A palletizing robot stands on a welded four-legged pedestal, 820 mm square. This part joins one leg to the concrete floor.

Datum: the leg's outer corner, with x and y along the pedestal's two sides.
- The leg is a 100 mm square tube with 8 mm corners, over x and y from 0 to 100.
- Two 100 mm square rails lie on the part, one along each side, starting at the leg.
- Two bonded M20 floor anchors, at least 200 mm apart. Nuts and 37 mm washers must be reachable beside the rails.
- Nothing may stand outside the leg's outer faces; inward there are 400 mm along each side.
- Uplift in an emergency stop: 25 kN. Sideways force in a crash: 45 kN.
- Dusty hall; feet pass near the edges.
- 1,200 a year.

The foot has to spread two anchors beyond the tubes and carry their pull back to the welds. A flat plate does that, so I laser-cut it from 16 mm S235, which welds readily to the tubes.

The anchors sit at (140, 285) and (285, 140), 205 mm apart. Each is 40 mm from a rail's face, which leaves about 21 mm beside the washer. At 12.5 kN per anchor, some 100 mm of plate width bends with 12,500 × 40 / 4,267 = 117 MPa, half the yield strength. Sideways, 22.5 kN presses on each hole with 22,500 / (20 × 16) = 70 MPa.

The plate measures 330 mm along each side. Its inner corner carries nothing, so it is cut off at 45°, with 20 mm radii at the ends of the cut. The 22 mm holes leave play for anchors set in concrete. The outline is broken by 0.3 mm on both faces, for hands and shoes.

The part in build123d (millimetres):

```python
"""Pedestal foot. Its outline is brushed after cutting."""

import math
from build123d import *

BRUSHED = 0.3
CLEAR = {3: 3.4, 4: 4.5, 5: 5.5, 6: 6.6, 8: 9, 10: 11, 12: 13.5, 16: 17.5, 20: 22}
TUBE_R = 8
FOOT_W, FOOT_TOE, FOOT_T, ANCHOR_HOLES = 330, 170, 16, ((140, 285), (285, 140))  # bonded floor anchors M20, 170 deep and ten diameters apart
UP = Vector(0, 0, 1)


def corners(*points):
    """A polygon of (x, y) or (x, y, corner radius)."""
    turns = []
    for a, b, c in zip(points[-1:] + points[:-1], points, points[1:] + points[:1]):
        tip, r = Vector(b[:2]), b[2] if len(b) > 2 else 0
        u, v = (Vector(a[:2]) - tip).normalized(), (Vector(c[:2]) - tip).normalized()
        half = math.radians(u.get_angle(v)) / 2
        turns.append((tip + u * r / math.tan(half), tip + (u + v).normalized() * (r / math.sin(half) - r), tip + v * r / math.tan(half)) if r else (tip,))
    edges = []
    for turn, following in zip(turns, turns[1:] + turns[:1]):
        edges += [Edge.make_three_point_arc(*turn)] if len(turn) == 3 else []
        edges.append(Edge.make_line(turn[-1], following[0]))
    return Face(Wire(edges))


def pierced(outline, *holes):
    """An outline less round holes (x, y, d) and shaped ones."""
    with BuildSketch() as flat:
        add(outline)
        for hole in holes:
            add(Pos(*hole[:2]) * Face(Wire.make_circle(hole[2] / 2)) if isinstance(hole, tuple) else hole, mode=Mode.SUBTRACT)
    return flat.sketch


def foot_flat():
    return pierced(corners((0, 0, TUBE_R), (FOOT_W, 0, 8), (FOOT_W, FOOT_TOE, 20), (FOOT_TOE, FOOT_W, 20), (0, FOOT_W, 8)), *[(*at, CLEAR[20]) for at in ANCHOR_HOLES])


with BuildPart() as foot:
    extrude(foot_flat(), FOOT_T, dir=UP)
    chamfer([edge for side in foot.faces().filter_by(Plane.XY) for edge in side.outer_wire().edges()], BRUSHED)

result = foot.part
```
